Four thin arrays lie in separate seats in a filling robot. Design the common foot under the seats, which users lift out and rinse with ethanol.

Datum: its lower rear left corner; x forward, y right, in mm. The nest takes a 127.76 × 85.48 footprint with a flange 2.41 high. Bars bear on the rear and left edges. Sprung pins, 6 across, 10 N each, press at x = 37 and 99 on the right and y = 17 and 49 in front; they bulge 0.9 over the flange. A screw head, 7 × 4 high, at (19, 13) is the key.

Seats of 23 × 65 are centred on x = 22, 53, 84 and 115, from y = −4, at height 7.5. At that height too, 8 × 18 pads start 9 in front of each centre, at y = 24. Each seat has corners of radius 2.5 and, underneath on its centre line, M3 threads at y = 24 and 48. Levers turn on 4 × 5 shoulder screws 2 in front of each centre, y = 71, height 8.6.

200 a year.

The foot must sit in the nest like a plate and hold four seats in line. It is milled from aluminium, 8.5 mm thick.

Only the two edges that meet pins have the 2.41 mm flange. Above it the wall steps back 1.3 mm, more than the pins' 0.9 mm bulge. The rear and left edges stay straight, to bear on the bars.

Each seat drops into a register 1 mm deep with 0.05 mm of play a side. All four are cut in one set-up, so their spacing comes from the machine. The front pad reaches past the footprint, to x = 132; a 20 mm wide tongue carries it and passes the front pins with 3 mm on each side.

All screws enter from below with sunk heads, so the foot lies flat. A blind hole, 9 mm wide and 4.6 mm deep, takes the key. Turned half round, the foot has no hole over the key and can't seat.

CAD program (CadQuery, mm):

```python
"""Array holder. The holder's foot has the SBS footprint and flange, and a register for each seat."""

import cadquery as cq

CLEAR = {2: 2.4, 2.5: 2.9, 3: 3.4, 4: 4.5, 5: 5.5}
CAP_HEAD = {2: 3.8, 2.5: 4.5, 3: 5.5, 4: 7, 5: 8.5}


def both(size, middle=0):
    return middle - size, middle + size


SBS_L = 127.76
SBS_W = 85.48
HOLDER_AT = (316, 627)
FLANGE_H = 2.41
HOLDER_KEY = (335, 640)
SEATS = [22 + 31 * k for k in range(4)]
HOLDER_T = 8.5
HOLDER_LEDGE = 1.3
SEAT_LOW = 7.5
SEAT_GRIP = 4
SEAT_HALF = 11.5
SEAT_Y = (-4, 61)
SEAT_TAPS = [(x, y) for x in SEATS for y in (24, 48)]
PAD_X = (9, 17)
PAD_Y = 33
PAD_L = 18
LEVER_AT = (2, 71)
LEVER_LOW = 0.1
PIVOT_L = 5
LEVERS = [(x + LEVER_AT[0], LEVER_AT[1]) for x in SEATS]


def patch(xs, ys, high, r=3, grown=0, low=0):
    """A plate with rounded corners that stands on the height low."""
    return (
        cq.Workplane("XY", origin=(sum(xs) / 2, sum(ys) / 2, low))
        .rect(xs[1] - xs[0] + 2 * grown, ys[1] - ys[0] + 2 * grown)
        .extrude(high)
        .edges("|Z")
        .fillet(r)
    )


def layer(ledge, high):
    length = SBS_L - ledge
    corners = cq.selectors.BoxSelector(
        (length - 0.01, PAD_Y - PAD_L, -1), (length + 0.01, PAD_Y + PAD_L, high + 1)
    )
    return (
        patch((0, length), (0, SBS_W - ledge), high)
        # a tongue under the front pad
        .union(patch((SEATS[-1], SEATS[-1] + PAD_X[1]), both(PAD_L / 2 + 1, PAD_Y), high, 1))
        .edges("|Z")
        .edges(corners)
        .fillet(2.2)
    )


def holes(points, d, depth):
    """Holes sunk upwards from points on the underside."""
    return cq.Workplane("XY").pushPoints(points).circle(d / 2).extrude(depth)


holder = layer(0, FLANGE_H).union(layer(HOLDER_LEDGE, HOLDER_T))

for x in SEATS:
    holder = holder.cut(patch(both(SEAT_HALF, x), SEAT_Y, HOLDER_T, 2.2, 0.05, SEAT_LOW))
    holder = holder.cut(
        patch((x, x + PAD_X[1] + 0.1), both(PAD_L / 2 + 4, PAD_Y), HOLDER_T, 2.2, low=SEAT_LOW)
    )

result = (
    holder
    .cut(holes(SEAT_TAPS, CLEAR[3], SEAT_LOW))
    .cut(holes(SEAT_TAPS, CAP_HEAD[3] + 0.6, SEAT_LOW - SEAT_GRIP))
    .cut(holes(LEVERS, 4.1, HOLDER_T))
    .cut(holes(LEVERS, 7.4, HOLDER_T + LEVER_LOW - PIVOT_L + 0.05))
    .cut(holes([(HOLDER_KEY[0] - HOLDER_AT[0], HOLDER_KEY[1] - HOLDER_AT[1])], 9, 4.6))
)
```
